- Fixed ring gear of a joint's output stage.
- Datum: axis and the housing's face behind the ring, z = 0, forward positive.
- Aluminium cap round it: 60.02 mm bore. Three half-round grooves on a 60 mm circle, 120° apart, run from z = 0 to 4.2; 2 × 4 mm dowels stand on their floors.
- In front: a flat bearing retainer at z = 7.89, whose screws the ring should cover, on 54.8 mm.
- Planets: three, 36 teeth, module 0.6, 20°, no shift; centres 16.2 mm off the axis, z = 0.25 to 7.25.
- Peak: 493 N at each mesh, 40 N m in all, both ways, up to 100 °C.
- It must stay centred, since play here adds to the joint's backlash.
- No flank grinding or nitriding in house.
- 1,500 a year.

A planet pitch radius of 10.8 mm added to 16.2 mm puts the ring's pitch circle at 54 mm: 90 teeth. The tips are cut back to 53 mm and the roots lie on 55.5 mm, which leaves a 2.25 mm wall inside 60 mm.

So thin a ring would go out of round in hardening, with no way to correct the flanks. It is turned from 42CrMo4 tube at 30 HRC and broached. The outside is held to js6, because its fit in the cap decides how well the mesh is centred. Retaining compound fills the 0.02 mm.

Three dowels in the seam back up the compound with 40 / (3 × 0.03) = 444 N each. Their grooves take about 1 mm of the wall, so each lies under a tooth, not under a gap. They run 0.2 mm deeper than the cap's, so the dowels stand on the cap.

The length of 7.79 mm covers the planets and stops 0.1 mm short of the housing.

The model, in CadQuery:

```python
"""Second ring, drawn front face down: z = 0 is its face on the retainer, and z rises toward the housing, whose face is at 7.89.

MAIN_Z, STAGE_2_Z and the heights worked out from them count from the joint's output face toward the rear.
"""

from math import acos, cos, degrees, pi, radians, sin, tan
import cadquery as cq

LEAD_IN = 0.3  # chamfer on all four edges of the ring
MAIN_BEARING = (40, 51, 5)  # the bearing in front of the retainer: bore, outside, width
PRESSURE_ANGLE = 20
THINNING = 0.012  # off each tooth: with the needles' play, 10 arcmin of backlash at the output
MODULE_2 = 0.6
RING_2 = 90
RING_2_BORE = 53
RING_2_D = 60
PLANET_2_W = 7
WASHER_T, END_PLAY = 0.2, 0.1
ROOM_2 = PLANET_2_W + 2 * WASHER_T + END_PLAY
KEY_SEAT = 2.06
KEY_ROOM = 0.1
KEYS, KEY_L, KEY_ANGLE = 3, 4, 11 * 180 / RING_2
KEY_GROOVE = KEY_L + 2 * KEY_ROOM
RING_2_GROOVE = KEY_GROOVE + 2 * KEY_ROOM  # deeper than the cap's, on which the dowel stands
MAIN_Z = 1.4
MAIN_TOP = MAIN_Z + MAIN_BEARING[2]  # the main bearing's rear face, on which the retainer stands
STAGE_2_Z = 8
JOINT_Z = STAGE_2_Z + ROOM_2  # where cap and housing meet
RETAINER_T = 1.21


def polar(r, angle):
    return r * cos(radians(angle)), r * sin(radians(angle))


def flank(module, teeth, extra, root, tip, steps):
    """One flank of an involute tooth as (radius, half angle), from the root circle to the tip circle; extra thickens it."""
    alpha, pitch = radians(PRESSURE_ANGLE), module * teeth / 2
    base = pitch * cos(alpha)
    at_base = (module * pi / 2 + extra) / (2 * pitch) + tan(alpha) - alpha
    radii = [root + (tip - root) * (k / steps) ** 1.3 for k in range(steps + 1)]
    return [(r, degrees(at_base - tan(acos(base / r)) + acos(base / r))) for r in radii]


def toothed(teeth, points):
    """A wheel's outline from one flank, with a tooth on +X."""
    step = 360 / teeth
    (root, foot), (tip, land) = points[0], points[-1]
    outline = cq.Workplane("XY").moveTo(*polar(root, -foot))
    for k in range(teeth):
        rising = [polar(r, k * step - a) for r, a in points]
        falling = [polar(r, k * step + a) for r, a in reversed(points)]
        outline = (
            outline.spline(rising[1:], includeCurrent=True)
            .threePointArc(polar(tip, k * step), falling[0])
            .spline(falling[1:], includeCurrent=True)
            .threePointArc(polar(root, (k + 0.5) * step), polar(root, (k + 1) * step - foot))
        )
    return outline.close()


def ring_gap(module, teeth, bore):
    return flank(module, teeth, THINNING, bore / 2 - 0.1, module * (teeth / 2 + 1.25), 3)


RING_2_Z = MAIN_TOP + RETAINER_T
RING_2_W = JOINT_Z - END_PLAY - RING_2_Z
RING_2_GAP = ring_gap(MODULE_2, RING_2, RING_2_BORE)

ring = (
    cq.Workplane("XY")
    .circle(RING_2_D / 2)
    .circle(RING_2_BORE / 2)
    .extrude(RING_2_W)
    .edges("%CIRCLE")
    .chamfer(LEAD_IN)
)
ring = ring.cut(toothed(RING_2, RING_2_GAP).extrude(RING_2_W))

key_seats = (
    cq.Workplane("XY", origin=(0, 0, JOINT_Z - RING_2_Z))
    .polarArray(RING_2_D / 2, KEY_ANGLE, 360, KEYS)
    .circle(KEY_SEAT / 2)
    .extrude(-RING_2_GROOVE)
)

result = ring.cut(key_seats)
```
